The rudder's servo hangs on a removable cover in the fin's right side. The 0.6 mm skin there can't hold screws, so the cover needs something behind it. One an aircraft, 30 a year.

Datum: the point on the servo's output axis, which stands upright in the fin, at the middle of the arm's thickness. The cover reaches 60 mm aft, 32 forward, 26 up and 138 down. Its four screws, 2.9 mm tapping type and 9.5 long, stand 4.5 mm inside its edges. The skin's opening is 0.6 mm larger all round. Servo and posts need the area that begins 9 mm inside the cover's edge.

A rib crosses the fin with its underside 45 mm above the datum. The next one is 197 mm below, and the nearest posts are 70 mm forward and 106 mm aft. At stall the servo gives 3.2 N m, which pulls 107 N in the rod. The cover comes off for service.

The screws decide the thickness. A 2.9 mm tapping screw needs real wood to hold after several removals, so I take 6 mm birch plywood with drilled 2.3 mm pilot holes.

The opening is 74 × 146 mm, which leaves the cover a ledge 9 mm wide. Outside the cover the frame runs on by 6 mm at both sides and the bottom, and that strip is glued to the skin.

The skin alone would flex under the servo's torque. So the top edge doesn't stop 6 mm beyond the cover but continues to the rib, 45 mm above the datum, and is glued to it. The rib then takes the torque across the fin. The whole frame measures about 104 × 189 mm. It is laser-cut and varnished.

CAD program (build123d, mm):

```python
"""Fin servo frame. Its edge beside the arm runs on to the upper rib, which takes the servo's torque.

From the brief's datum x runs forward and y down; z runs inward from the face on the skin, which lies 11 to the right of the datum.
"""

import math
from build123d import *

FIN_WALL = 0.6
BOND = 0.1  # glue line between a frame and a skin
STOUT_PLY = 6
FIN_EDGE = 1.8
FIN_WEDGE = 0.085
RUDDER_CHORD = 53
RUDDER_HORN_Z = 500
RUDDER_LINK = 122
FIN_RIB_ZS = (300, 545)
BAY_SEAT = -11
BAY_R = 6
COVER_RIM = 9
COVER_R = 4
PILOT_D = 2.3
FRAME_RIM = 6
FIN_BAY = (-60, 32, -26, 138)
SIDES = (1, -1)  # both signs, along x and y


def facing(origin, z_dir, x_dir=None):
    return Plane(origin=origin, z_dir=z_dir, x_dir=x_dir).location


def four(dx, dy, x=0, y=0):
    return [(x + i * dx, y + j * dy) for i in SIDES for j in SIDES]


def window(x0, x1, y0, y1, r=0):
    with BuildSketch() as sketch:
        with Locations(((x0 + x1) / 2, (y0 + y1) / 2)):
            RectangleRounded(abs(x1 - x0), abs(y1 - y0), r) if r else Rectangle(abs(x1 - x0), abs(y1 - y0))
    return sketch.sketch


def figure(points, r=0):
    with BuildSketch() as sketch:
        with BuildLine():
            FilletPolyline(*points, radius=r, close=True) if r else Polyline(*points, close=True)
        make_face()
    face = sketch.sketch.face()
    return face if face.normal_at().Z > 0 else -face


def cut_plate(outline, t, windows=(), holes=()):
    """A flat piece; holes are (x, y, diameter)."""
    with BuildPart() as plate:
        with BuildSketch():
            add(outline)
            for opening in windows:
                add(opening, mode=Mode.SUBTRACT)
            for x, y, d in holes:
                with Locations((x, y)):
                    Circle(d / 2, mode=Mode.SUBTRACT)
        extrude(amount=t, dir=(0, 0, 1))
    return plate.part


def bay_outline(edges, hand, more=0, r=COVER_R):
    x0, x1, y0, y1 = edges
    return window(x0 - more, x1 + more, hand * (y0 - more), hand * (y1 + more), r)


def fin_half(x):
    return FIN_EDGE + FIN_WEDGE * x


def cover_screws(edges, hand):
    x0, x1, y0, y1 = edges
    return four((x1 - x0 - COVER_RIM) / 2, (y1 - y0 - COVER_RIM) / 2, (x0 + x1) / 2, hand * (y0 + y1) / 2)


def servo_frame(outline, edges, hand):
    return cut_plate(outline, STOUT_PLY, [bay_outline(edges, hand, -COVER_RIM, BAY_R)], [(x, y, PILOT_D) for x, y in cover_screws(edges, hand)])


FIN_LINK_AT = facing((RUDDER_CHORD, 0, RUDDER_HORN_Z), (0, 1, 0), (1, 0, 0))
FIN_BAY_AT = Location((RUDDER_LINK, 0, FIN_WALL + BOND - fin_half(RUDDER_CHORD + RUDDER_LINK) - BAY_SEAT * math.hypot(1, FIN_WEDGE)), (0, math.degrees(math.atan(FIN_WEDGE)), 0))

(x0, x1, _, y1), rib_face = FIN_BAY, Plane((FIN_LINK_AT * FIN_BAY_AT).inverse() * Pos(0, 0, FIN_RIB_ZS[1]))
ends = [(x, rib_face.intersect(Axis((x, 0, BAY_SEAT + STOUT_PLY / 2), (0, 1, 0))).Y + 0.06) for x in (x0 - FRAME_RIM, x1 + FRAME_RIM)]

result = servo_frame(figure([*ends, *((x, y1 + FRAME_RIM) for x, _ in ends[::-1])], COVER_R), FIN_BAY, 1)
```
